- Carries a floor robot's front bumper on the chassis and works its two touch switches.
- Datum: robot centre, on the floor; distances run forward.
- Bumper: five screw ribs at radius 173.1 mm, at 0°, ±20° and ±50° from the nose, feet 25.6 mm up, for 2.2 mm screws.
- Chassis: two posts, 5.2 mm diameter, at 93 mm, ±132 mm; seats 23 mm up, retaining heads 25.9 mm up. Front wall: face at radius 164.8 mm, with a central slot 5.4 mm wide. It stands only within 21 mm of the middle, and from 36 to 56 mm and 68 to 123 mm on each side; ribs back it at ±52.3 mm.
- Two springs, 4.8 mm bore, at ±28.5 mm, front ends at 167 mm.
- Switch plungers: 148.2 mm, ±62 mm; they trip after 0.8 mm and are solid after 3.3 mm.
- Motion: 4 mm straight back; a side hit must work that side's switch.
- Hits: 4.65 kg at 0.3 m/s, 0.2 J.
- 30,000 a year.

All these interfaces lie in one layer, so a flat moulding 2.6 mm thick can serve them all. PC-ABS is tough enough for repeated knocks.

A 5 mm tongue runs in the front wall's slot and acts as the pivot. Two slots, 9.2 × 7.8 mm, ride on the posts: 4 mm longer than the post for the travel, and 1.3 mm wider on each side. A side hit turns the strip by 4/264 rad, which moves it 70 × 4/264 = 1.1 mm sideways at the posts, so it does not jam.

The switch tabs start 1.2 mm from the plungers and trip them after 2 mm. At full travel the plungers are pressed 2.8 mm of their 3.3 mm. Two pads shaped to the front wall meet it at 4 mm and share the blow with the slots' ends. Fingers 3.6 mm wide hold the springs from inside.

The part in FreeCAD (millimetres):

```python
"""Bumper strip. The bumper's foot. Its tongue runs in the front wall. The ends of two wide slots stop it, and two pads that meet that wall before the switches are solid.
A hit from the side swings it about the tongue, so that the tab on that side goes back onto its switch.
The origin is the robot's centre, on the floor; +x points to the rear, so distances forward are negative."""

import math
import FreeCAD as App
import Part
from FreeCAD import Vector

SIDES = (-1, 1)
LEAST_DRAFT = 0.6
SMALL_BOSS_D = 4.6
SMALL_CLEAR_D = 2.4
FAR = 200  # beyond the body
BUMPER_SHIFT = 4
BUMPER_TRAVEL = 4
STRIP_T, STRIP_SCREW_R, STRIP_SCREW_ANGLES = 2.6, 173.1, (130, 160, 180, 200, 230)
NOSE_Z = 23
FLOOR_TOP = 15
FLOOR_R = 165
BUMPER_GAP = 1.2
BUMPER_STOP_Y = (49, 55.5)  # pads on the strip, before the chassis' ribs
STRIP_R = 171.8
STRIP_W = 6.1
GUIDE = (-93, 132)
GUIDE_D = 5.2
GUIDE_PLAY = 1.3
TONGUE_X = -163
TONGUE_W = 5
BUMPER_SPRING = (-167, 28.5)
BUMPER_SPRING_D = 5.5
BUMPER_PLUNGER = (-148.2, 62)


def polar(r, angle):
    return r * math.cos(math.radians(angle)), r * math.sin(math.radians(angle))


def slope(angle):
    return math.tan(math.radians(angle))


def rect(x0, x1, y0, y1, r=0):
    """A block as thick as the strip, with its upright edges rounded by r."""
    y0, y1 = min(y0, y1), max(y0, y1)
    block = Part.makeBox(x1 - x0, y1 - y0, STRIP_T, Vector(x0, y0, NOSE_Z))
    if r:
        block = block.makeFillet(r, [e for e in block.Edges if e.BoundBox.ZLength > STRIP_T / 2])
    return block


def pad(w, h, at=(0, 0), r=0):
    return rect(at[0] - w / 2, at[0] + w / 2, at[1] - h / 2, at[1] + h / 2, r)


def disc(d, at=(0, 0)):
    return Part.makeCylinder(d / 2, STRIP_T, Vector(at[0], at[1], NOSE_Z))


STRIP_SCREWS = [polar(STRIP_SCREW_R, angle) for angle in STRIP_SCREW_ANGLES]
STRIP_EARS = [STRIP_SCREWS[0], STRIP_SCREWS[-1]]

(guide_x, guide_y), (spring_x, spring_y), (tip_x, tip_y) = GUIDE, BUMPER_SPRING, BUMPER_PLUNGER
centre, end = (-BUMPER_SHIFT, 0), guide_y + 6.5
seats = [pad(4, BUMPER_SPRING_D + 1, (spring_x + 2, s * spring_y)) for s in SIDES]
arc = disc(2 * STRIP_R, centre).cut(disc(2 * (STRIP_R - STRIP_W), centre))
arc = arc.common(rect(-FAR, -90, -end, end))
for seat in seats:
    arc = arc.cut(seat)
tabs = [disc(SMALL_BOSS_D, at) for at in STRIP_EARS] + [rect(TONGUE_X - 8, TONGUE_X, -TONGUE_W / 2, TONGUE_W / 2, 0.5)]
wall = disc(2 * (FLOOR_R - 0.1 - (NOSE_Z - FLOOR_TOP) * slope(LEAST_DRAFT)), (-BUMPER_TRAVEL, 0))
for s in SIDES:
    tabs += [rect(tip_x - 16, tip_x, *[s * y for y in BUMPER_STOP_Y]).cut(wall)]
    tabs += [rect(guide_x - 12.5, guide_x + 5.5, s * (guide_y - 6.5), s * end),
             pad(3, 8, (spring_x - 1.5, s * spring_y)),
             pad(14, 3.6, (spring_x + 3, s * spring_y)),
             rect(tip_x - 13, tip_x - BUMPER_GAP, s * tip_y - 3, s * tip_y + 3)]

strip = arc.multiFuse(tabs).removeSplitter()
for s in SIDES:
    strip = strip.cut(pad(GUIDE_D + BUMPER_TRAVEL, GUIDE_D + 2 * GUIDE_PLAY, (guide_x - BUMPER_TRAVEL / 2, s * guide_y), 2))
for at in STRIP_SCREWS:
    strip = strip.cut(disc(SMALL_CLEAR_D, at))

result = strip.removeSplitter()
Part.show(result)
```
